A robot arm's forearm ends at a turning wrist, close behind a seated patient. This part covers the gap between them.

- Datum: the fixed gearbox face at the forearm's end, on the forearm's axis.
- Fixing: four M4 threads in that face, on a 187 mm circle at 45°. A slip ring, 178 mm bore and 232 mm outside, 14 mm long, is held by the same screws. Its inner sleeve, 178 mm outside, turns with the wrist and reaches back through this part, almost to the face.
- The forearm's cover ends level with the datum and leaves an opening of about 260 mm.
- A 7 mm cable runs forward into the slip ring at 112 mm radius, midway between two of the threads.
- The wrist turns ±350° inside.
- Its rounded housing bends about a cross axis 241 mm ahead, with 148 mm radius; along that axis it is 388 mm wide, with domed ends. A 236 mm collar on it swings up to 100° either way and must not touch.
- Wiped with disinfectant; knocked by hands.
- One per arm, 10 arms a year.

What moves here is the wrist, so the cover stays still and the wrist turns inside it. It is a flared ring printed in PA12, 3 mm thick at the foot and 2.8 to 2.9 mm in the flare, light enough to need no support but its foot.

The foot is a flat flange with a 180 mm bore and four 4.5 mm holes. The slip ring's sleeve turns in that bore with 1 mm all round. Play in the screw holes can take 0.25 mm of it and the print's error about 0.27 mm, which leaves 0.48 mm; in a 179 mm bore, with 0.5 mm all round, the sleeve could rub. The slip ring clamps the foot against the gearbox face, so the hood needs no screws of its own; it also backs the 1.25 mm of plastic left between each screw hole and the bore. At the foot the hood is 252 mm across and fills the opening of the forearm's cover, with a few millimetres to spare. A 12 mm hole lets the cable through.

From there it widens to 304 mm at the rim, 68 mm ahead. Measured along the axis, that stops 25 mm short of the wrist's housing. Above and below, where the housing curves away, up to about 80 mm stays open. The flare brings its edge out to the height of that housing, 296 mm; sideways the domed ends stand out 42 mm beyond it. At 100° of bend the collar passes the rim with about 26 mm to spare; a hood 27 mm longer would be hit. The backrest's foam reaches over the hood, and so steep a flare would just touch it at the rim; the backrest's designer is asked to hollow the foam 5 mm deeper there.

Fingers set the rim's place, for they need a gap of 25 mm so as not to be crushed. A rim 87 mm ahead would still touch nothing, but the collar would close to 7 mm from it, and the housing's domed ends would pass it at 12.5 mm as the wrist turns. At 68 mm ahead it leaves 26 mm at the collar and 29 mm at the ends. A hand fits into the 80 mm above and below, and would need 100 mm to be safe, so people must be kept out of reach whenever the wrist makes its large moves.

CAD program (CadQuery, mm):

```python
"""Wrist hood. Z points forward along the forearm's axis; the gearbox face, the brief's datum, lies at z = 959."""

import cadquery as cq

WALL = 3
HOOD_ROOT_R, HOOD_RIM_R, HOOD_END = 126, 152, 1027  # its end leaves fingers 25 mm to all that moves past the rim
CLEAR = {3: 3.4, 4: 4.5, 5: 5.5, 6: 6.6, 8: 9, 10: 11, 12: 13.5, 16: 17.5, 20: 22}
CASE_SET_BACK = 6
ROLL_FACE = 965
HOOD_INLET = 112
SLIP_SLEEVE_R = 89
HOOD_CIRCLE = 187

foot, rim, bore = ROLL_FACE - CASE_SET_BACK, HOOD_RIM_R - WALL, SLIP_SLEEVE_R + 1  # the sleeve turns in the bore

hood = (
    cq.Workplane("XZ")
    .polyline([
        (bore, foot),
        (HOOD_ROOT_R, foot),
        (HOOD_RIM_R, HOOD_END),
        (rim, HOOD_END),
        (HOOD_ROOT_R - WALL + 1, foot + WALL),
        (bore, foot + WALL),
    ])
    .close()
    .revolve(360, (0, 0, 0), (0, 1, 0))
)

screw_holes = (
    cq.Workplane("XY", origin=(0, 0, foot - 1))
    .polarArray(HOOD_CIRCLE / 2, 45, 360, 4)
    .circle(CLEAR[4] / 2)
    .extrude(5)
)
inlet = cq.Workplane("XY", origin=(HOOD_INLET, 0, foot - 1)).circle(12 / 2).extrude(5)  # for the 7 mm cable

result = hood.cut(screw_holes).cut(inlet)
```
